This is the threaded oil connection for our hydraulic cylinders; the same piece also serves as the tank's drain. It sits for good over a 10 mm hole in a steel barrel of 60 or 75 mm outside diameter, with a wall of 5 or 6 mm, or in a flat 3 mm tank sheet.

Valves, pressure sensors and a plug screw into it. All have a G1/4 stud end 12 mm long and seal on the face round the thread. Relief pressure is 16 MPa. Nothing may project into the cylinder's bore. Seventeen go on each crane, 1,020 a year.

A permanent joint under pressure means welding, and the face seal asks for a solid turned piece. S355 matches the barrels and welds without trouble.

A spigot of 9.85 mm, 3 mm long, drops into the 10 mm hole and centres the boss for welding. It ends inside the thinnest barrel wall of 5 mm. A 5 mm bore carries the oil.

The thread is 14 mm deep for the 12 mm stud. The tap drill runs 4 mm further and its point another 3.5 mm, so the body must be 22 mm high to keep the drill above the spigot. The outside is 22 mm, leaving 4.4 mm round the thread. At 16 MPa that wall sees about 16 x 6.6 / 4.4 = 24 MPa. The flat top is the sealing face. The piece is turned from the spigot end, then tapped from the other.

The part in OpenSCAD (millimetres):

```openscad
// Port boss.

$fn = 96;
eps = 0.01;

WELD_GAP = 0.15;
G14 = 13.16;  // port thread G1/4, ISO 228
G14_PITCH = 1.337;
PORT_HOLE = 10;
PORT_D = 22;
PORT_H = 22;
PORT_TAP_DEPTH = 14;

// How deep the tap drill goes under a thread of that depth.
function drilled_depth(depth, pitch) = depth + 3 * pitch;

// What a blind tapped hole takes away, from z = 0 down.
module tapped(d, depth, pitch) {
    core = (d - pitch) / 2;
    deep = drilled_depth(depth, pitch);
    rotate_extrude()
        polygon([
            [0, eps],
            [d / 2, eps],
            [d / 2, -depth],
            [core, -depth],
            [core, -deep],
            [0, -deep - 0.6 * core]
        ]);
}

PORT_BORE = 5;
PORT_SPIGOT = (PORT_HOLE - WELD_GAP) / 2;
PORT_SECTION = [
    [PORT_BORE / 2, -3],
    [PORT_SPIGOT, -3],
    [PORT_SPIGOT, 0],
    [PORT_D / 2, 0],
    [PORT_D / 2, PORT_H - 0.5],
    [PORT_D / 2 - 0.5, PORT_H],
    [PORT_BORE / 2, PORT_H]
];

difference() {
    rotate_extrude()
        polygon(PORT_SECTION);
    translate([0, 0, PORT_H])
        tapped(G14, PORT_TAP_DEPTH, G14_PITCH);
}
```
